A welding turntable's housing is open underneath. We need a sheet that closes it and holds two incoming cables, 12 and 8 mm thick.

Datum: the table's axis at floor level, motor bay toward -x. The foot has a recess 4 mm deep, shaped as a circle of 200 mm radius joined to a rectangle that reaches x = -286 and y = ±168, with 14 mm corners. Eight M3 threads open downward: at 193 mm radius at ±30° and ±90°, and at x = -260 and -140, y = ±161. Their screw heads are 1.65 mm high.

The cables enter through the wall at x = -161, y = -166 and loop back near x = -50 to their sockets. Spatter drops through a 65 mm opening on the axis, so keep them at least 100 mm from the axis. Nothing may touch the floor. Quantity: 300 a year.

A flat sheet of 1.5 mm DC01 is enough, since it carries only two cables and what falls on it. It follows the recess with a 1 mm gap. In the 4 mm depth, sheet and screw heads take 3.15 mm, which leaves 0.85 mm above the floor.

Eight 3.6 mm holes match the threads. These are plain holes, not keyholes, because the cover is out of reach once the machine is anchored.

Two 5 mm holes take M5 self-clinching studs for cable clamps, so no screw head stands out below. They lie at x = -50, y = -140 and -105, with the clamps reaching toward the wall. At the clamps, both cables lie more than 120 mm from the axis. The sheet is laser cut, drilled for the studs and powder coated with those two holes plugged, so the studs grip bare steel.

The part in FreeCAD (millimetres):

```python
"""Floor cover."""

import math
import FreeCAD as App
import Part
from FreeCAD import Vector

DOWN = Vector(0, 0, -1)


def polar(radius, angle):
    return radius * math.cos(math.radians(angle)), radius * math.sin(math.radians(angle))


def corners(dx, dy, x=0, y=0):
    return [(x + i * dx / 2, y + j * dy / 2) for i, j in ((-1, -1), (1, -1), (1, 1), (-1, 1))]


COVER_T = 1.5
FLOOR_R = 199
FLOOR_HALF = 167
FLOOR_END = 285
FLOOR_CORNER = 13
FLOOR_HOLE = 3.6
FLOOR_SCREWS = [polar(FLOOR_R - 6, a) for a in (-90, -30, 30, 90)] + corners(120, 2 * (FLOOR_HALF - 6), x=-200)
FLOOR_STUDS = [(-50, -140), (-50, -105)]


def drilled(shape, points, diameter, depth):
    """A hole down from each point."""
    return shape.cut([Part.makeCylinder(diameter / 2, depth, p, DOWN) for p in points])


def level(points, z):
    return [Vector(x, y, z) for x, y in points]


def floor_plan(out):
    r = FLOOR_R + out
    half = FLOOR_HALF + out
    end = -FLOOR_END - out
    c = FLOOR_CORNER + out
    k = c * (1 - math.sqrt(0.5))  # from the square corner to the middle of its arc, in x and y
    x = -math.sqrt(r**2 - half**2)  # where the round meets the straight sides
    edges = [
        Part.Arc(Vector(x, -half, 0), Vector(r, 0, 0), Vector(x, half, 0)),
        Part.LineSegment(Vector(x, half, 0), Vector(end + c, half, 0)),
        Part.Arc(Vector(end + c, half, 0), Vector(end + k, half - k, 0), Vector(end, half - c, 0)),
        Part.LineSegment(Vector(end, half - c, 0), Vector(end, c - half, 0)),
        Part.Arc(Vector(end, c - half, 0), Vector(end + k, k - half, 0), Vector(end + c, -half, 0)),
        Part.LineSegment(Vector(end + c, -half, 0), Vector(x, -half, 0)),
    ]
    return Part.Face(Part.Wire([e.toShape() for e in edges]))


STUD_HOLES = [(x, -y) for x, y in FLOOR_STUDS]  # the floor cover goes in upside down

sheet = floor_plan(0).extrude(Vector(0, 0, COVER_T))
sheet = drilled(sheet, level(FLOOR_SCREWS, COVER_T), FLOOR_HOLE, COVER_T)
sheet = drilled(sheet, level(STUD_HOLES, COVER_T), 5, COVER_T)

result = sheet
Part.show(result)
```
